Below a painting robot's elbow, a flat bundle of hoses has to pass from its woven sleeve into the forearm's cover, and the same piece must close a service opening in the air-purged elbow housing. From the elbow axis (x right, z up), that opening has its corners at (-30, -256), (140, -256), (52, -72) and (-30, -122) mm, with M5 threads at (66, -52), (118, -160), (-8, -279), (-39, -114) and (156, -274), and a gasket leaves a 2 mm gap. The sleeve, 86 x 68 mm, ends at (68, -202), 40 mm out from the housing's face, heading down and 28 degrees to the right; the forearm's cover starts at z = -329, with its front 83 mm out. The piece meets solvent mist, and 150 are needed a year.

Two jobs meet here: an airtight lid and an open hose guide. I keep them apart with a 3 mm plate that lies on the gasket and closes the housing, while the hoses pass outside it in a hood. A torn sleeve then costs no purge pressure.

The hood also has 3 mm walls. Its upper end is cut to the sleeve's own section and angle, so the sleeve enters without a kink. It widens downward to an opening 131 mm wide at the forearm's cover, and its front lies level with that cover.

One of the five screws sits under the hood, so a 12 mm hole in the front lets a key reach it. A raised pad stands on the plate beside the hood.

The slanted entry and closed hood would need a mould with slides. For 150 a year I sinter the piece from PA12 and paint it. Plain paint on so large a plastic face could hold a charge and spark in the solvent mist. So the paint is a dissipative two-pack, under 1 gigohm to earth, over a conductive primer, and toothed washers under two of the screws bite into the primer and join it to the earthed housing.

The part in build123d (millimetres):

```python
"""Hose funnel. Its plate is the lid of the elbow housing; the hoses pass outside it.
x and z count from the elbow axis; the housing's face lies at y = -102, and -y points out of it."""

import math
from typing import NamedTuple
from build123d import *

def point(axis, u, v, w):
    return Vector({"x": (w, u, v), "y": (u, w, v), "z": (u, v, w)}[axis])


def polar(r, angle, centre=(0, 0)):
    return centre[0] + r * math.cos(math.radians(angle)), centre[1] + r * math.sin(math.radians(angle))


def disc(d, centre=(0, 0)):
    return [(*centre, d / 2)]


def corners(points):
    """The outline through corner points (u, v, radius)."""
    ring = []
    for a, b, c in zip(points[-1:] + points, points, points[1:] + points[:1]):
        r = b[2] if len(b) > 2 else 0
        p, q = (Vector(*a[:2]) - Vector(*b[:2])).normalized(), (Vector(*c[:2]) - Vector(*b[:2])).normalized()
        turn = q.cross(p).Z
        centre = Vector(*b[:2]) + (p + q) * (r / abs(turn) if r else 0)
        ring.append((centre.X, centre.Y, math.copysign(r, turn)))
    return ring


def oblong(u0, u1, v0, v1, r=0):
    return corners([(u0, v0, r), (u1, v0, r), (u1, v1, r), (u0, v1, r)])


def normals(ring):
    """The outward normal of the tangent that leaves each circle, in degrees."""
    return [math.degrees(math.atan2(b[1] - a[1], b[0] - a[0]) - math.acos(max(-1, min(1, (a[2] - b[2]) / math.dist(a[:2], b[:2])))))
            for a, b in zip(ring, ring[1:] + ring[:1])]


def inset(ring, by, least=3):
    if len(ring) == 1:
        return [(*ring[0][:2], ring[0][2] - by)]
    out, leaves = [], normals(ring)
    for (u, v, r), a, b in zip(ring, leaves[-1:] + leaves, leaves):
        turn = (b - a) % 360
        new = r - by if r < 0 or r - by >= min(least, r) else min(least, r)
        out.append((*polar((r - by - new) / math.cos(math.radians(turn / 2)), a + turn / 2, (u, v)), new))
    return out


def segments(ring):
    """Lines (start, end) and arcs (start, middle, end) of an outline."""
    if len(ring) == 1:
        return [tuple(polar(ring[0][2], a + k, ring[0]) for k in (0, 90, 180)) for a in (0, 180)]
    out, leaves = [], normals(ring)
    for c, following, a, b in zip(ring, ring[1:] + ring[:1], leaves[-1:] + leaves, leaves):
        turn = (b - a) % 360 if c[2] > 0 else -((a - b) % 360)
        if abs(c[2]) > 1e-9:
            out.append(tuple(polar(c[2], a + turn * k, c) for k in (0, 0.5, 1)))
        if math.dist(polar(c[2], b, c), polar(following[2], b, following)) > 1e-6:
            out.append((polar(c[2], b, c), polar(following[2], b, following)))
    return out


def band(path, width):
    """The outline of a strip along a centre line of corner points (u, v, radius)."""
    ways = [(Vector(*b[:2]) - Vector(*a[:2])).normalized() for a, b in zip(path, path[1:])]
    sides = [], []
    for spot, p, q in zip(path, ways[:1] + ways, ways + ways[-1:]):
        right = Vector(p.Y + q.Y, -p.X - q.X) * (width / 2 / (1 + p.dot(q)))
        for side, sign in zip(sides, (1, -1)):
            r = spot[2] + sign * math.copysign(width / 2, p.cross(q).Z) if len(spot) > 2 else 0
            side.append((spot[0] + sign * right.X, spot[1] + sign * right.Y, r))
    return corners(sides[0] + sides[1][::-1])


def wire_of(axis, parts, at):
    spots = [[point(axis, *p, at) for p in part] for part in parts]
    return Wire([Edge.make_line(*p) if len(p) == 2 else Edge.make_three_point_arc(*p) for p in spots])


def wire(axis, ring, at):
    if len(ring) == 1:
        return Wire.make_circle(ring[0][2], Plane(point(axis, *ring[0][:2], at), point(axis, 1, 0, 0), point(axis, 0, 0, 1)))
    return wire_of(axis, segments(ring), at)


def sketch(axis, ring, at):
    return Face(wire(axis, ring, at))


def prism(axis, ring, start, end):
    return Solid.extrude(sketch(axis, ring, start), point(axis, 0, 0, end - start))


def pad(axis, ring, start, end, mode=Mode.ADD):
    """Extrudes an outline in the part that is being built."""
    extrude(sketch(axis, ring, start), amount=abs(end - start), dir=point(axis, 0, 0, end - start).normalized(), mode=mode)


def lofted(axis, *levels):
    return Solid.make_loft([wire(axis, ring, at) for ring, at in levels], ruled=True)


def edges_at(shape, axis, at):
    k = "xyz".index(axis)
    return [e for e in shape.edges() if all(abs(tuple(e @ t)[k] - at) < 1e-3 for t in (0, 0.5, 1))]


def rounded(solid, axis, radius, *ends):
    return solid.fillet(radius, [e for at in ends for e in edges_at(solid, axis, at)])


class Holes(NamedTuple):
    """kind: "tap", "clear" (for a screw of size d), "countersunk", "spot", "ream" or "drill"; sink: depth of the counterbore;
    turns: the holes are repeated at these angles about Z; place: the frame that they are given in; fine: a fine thread's pitch."""
    axis: str
    top: float
    floor: float
    spots: list
    d: float
    kind: str = "clear"
    sink: float = 0
    turns: tuple = (0,)
    place: Location = Location()
    fine: float = 0

    @property
    def pitch(self):
        return self.fine or PITCH[self.d]

    @property
    def drill(self):
        if self.kind == "tap":
            return round(self.d - self.pitch + 0.001, 1)
        return CLEARANCE[self.d] if self.kind in ("clear", "countersunk") else self.d

    @property
    def depth(self):
        return abs(self.top - self.floor)

    @property
    def drilled(self):
        return self.depth + (3 * self.pitch if self.kind == "tap" else {"spot": 0, "ream": 2}.get(self.kind, 0.5))

    def mouths(self):
        """A place at each mouth, z pointing out of the hole."""
        out = point(self.axis, 0, 0, self.top - self.floor)
        return [self.place * Rot(0, 0, a) * Location(Plane(point(self.axis, *s, self.top), point(self.axis, *polar(1, SEAM), 0), out)) for a in self.turns for s in self.spots]

    def solids(self):
        r = self.drill / 2
        if self.kind == "tap":
            mouth = [(r, -self.depth), (self.d / 2, -self.depth), (self.d / 2, 0)]
        elif self.kind == "countersunk":
            mouth = [(r, r - COUNTERSINK * self.d / 2), (COUNTERSINK * self.d / 2, 0)]
        else:
            mouth = [(r, -self.sink), (COUNTERBORE[self.d] / 2, -self.sink), (COUNTERBORE[self.d] / 2, 0)] if self.sink else [(r, 0)]
        hole = Solid.revolve(sketch("y", corners([(0, -self.drilled - r * DRILL_POINT * (self.kind != "spot")), (r, -self.drilled), *mouth, (0, 0)]), 0), 360, Axis.Z)
        return [hole.moved(place) for place in self.mouths()]


def machine(features):
    """Cuts pockets and holes in the part that is being built."""
    for feature in features:
        add(feature.solids(), mode=Mode.SUBTRACT, clean=False)


def seen(frame, spots, axis):
    """Spots of a frame's XY plane as they lie along an axis."""
    keep = {"x": (1, 2), "y": (0, 2), "z": (0, 1)}[axis]
    return [tuple(tuple((frame * Pos(*s[:2])).position)[k] for k in keep) + tuple(s[2:]) for s in spots]


PITCH = {3: 0.5, 4: 0.7, 5: 0.8, 6: 1, 8: 1.25, 10: 1.5, 12: 1.75, 16: 2, 24: 3}
CLEARANCE = {3: 3.4, 4: 4.5, 5: 5.5, 6: 6.6, 8: 9, 10: 11, 12: 13.5, 16: 17.5}
COUNTERBORE = {3: 6.5, 4: 8, 5: 10, 6: 11, 8: 15, 10: 18, 12: 20, 16: 26}
COUNTERSINK = 2.24  # ISO 10642
DRILL_POINT = math.tan(math.radians(31))
SEAM = 37
COVER_WALL = 3
GASKET_GAP = 2
ARM_LENGTH, ARM_DIP = 1000, 5.5
ELBOW = polar(ARM_LENGTH, -ARM_DIP)  # from the shoulder
PILOT = 3
OUTPUT_3 = 97
HOSE_PATH = [(480, 168), (745, 168, 250), (880, 200, 110), (972, 40, 260), (978, -140, 130), (1063, -298)]  # from the shoulder, too
HOSE_W = 86
HOSE_Y = (-176, -108)
ELBOW_Y = (-102, OUTPUT_3 + PILOT)
SHELL_Z = (-1440, -329)
BULGE_X = 6
BULGE_OUT = -185
FUNNEL = corners([(BULGE_X, SHELL_Z[1] + 1, 5), (184, SHELL_Z[1] + 1, 5), (178, -264, 30), (95, -147, 5), (BULGE_X, -195, 5)])
FUNNEL_PLATE = corners([(-78, -288, 8), (175, -288, 8), (175, -262, 8), (70, -30, 8), (-45, -100, 8), (-128, -180, 8)])
FUNNEL_PAD, FUNNEL_SPOTS, FUNNEL_CREASE = ((-54, -205), 30, 78, 120), [(66, -52), (118, -160), (-8, -279), (-39, -114), (156, -274)], -262
FUNNEL_SEAT = ELBOW_Y[0] - GASKET_GAP


def hose_room(play):
    return prism("y", band(HOSE_PATH, HOSE_W + 2 * play), HOSE_Y[0] - play, HOSE_Y[1] + play)


FUNNEL_HOLES = Holes("y", FUNNEL_SEAT - COVER_WALL, FUNNEL_SEAT, FUNNEL_SPOTS, 5)

face, wall = FUNNEL_SEAT, COVER_WALL
at, tilt, width, length = FUNNEL_PAD
plate = seen(Pos(at[0], 0, at[1]) * Rot(0, -tilt, 0) * Rot(90, 0, 0), oblong(-width / 2, width / 2, -length / 2, length / 2, 10), "y")
slope = Plane((0, BULGE_OUT, FUNNEL_CREASE), z_dir=(0, 1, -0.03))
with BuildPart() as funnel:
    add(rounded(prism("y", FUNNEL, face, BULGE_OUT), "y", 4, BULGE_OUT))
    split(bisect_by=slope, keep=Keep.TOP)
    pad("y", FUNNEL_PLATE, face, face - wall)
    add(lofted("y", (plate, face), (plate, face - 5), (inset(plate, 8), face - 10)))
    add(prism("y", inset(FUNNEL, wall), face - wall, BULGE_OUT + wall).split(slope.offset(wall), Keep.TOP), mode=Mode.SUBTRACT)
    pad("y", oblong(BULGE_X + 28, 165, SHELL_Z[1] - 1, SHELL_Z[1] + 10), face - wall, BULGE_OUT + 8, Mode.SUBTRACT)
    pad("y", disc(12, FUNNEL_SPOTS[-1]), BULGE_OUT, BULGE_OUT + 2 * wall, Mode.SUBTRACT)  # to reach that screw
    add(hose_room(0).moved(Pos(-ELBOW[0], 0, -ELBOW[1])), mode=Mode.SUBTRACT)
    machine([FUNNEL_HOLES])

result = funnel.part
```
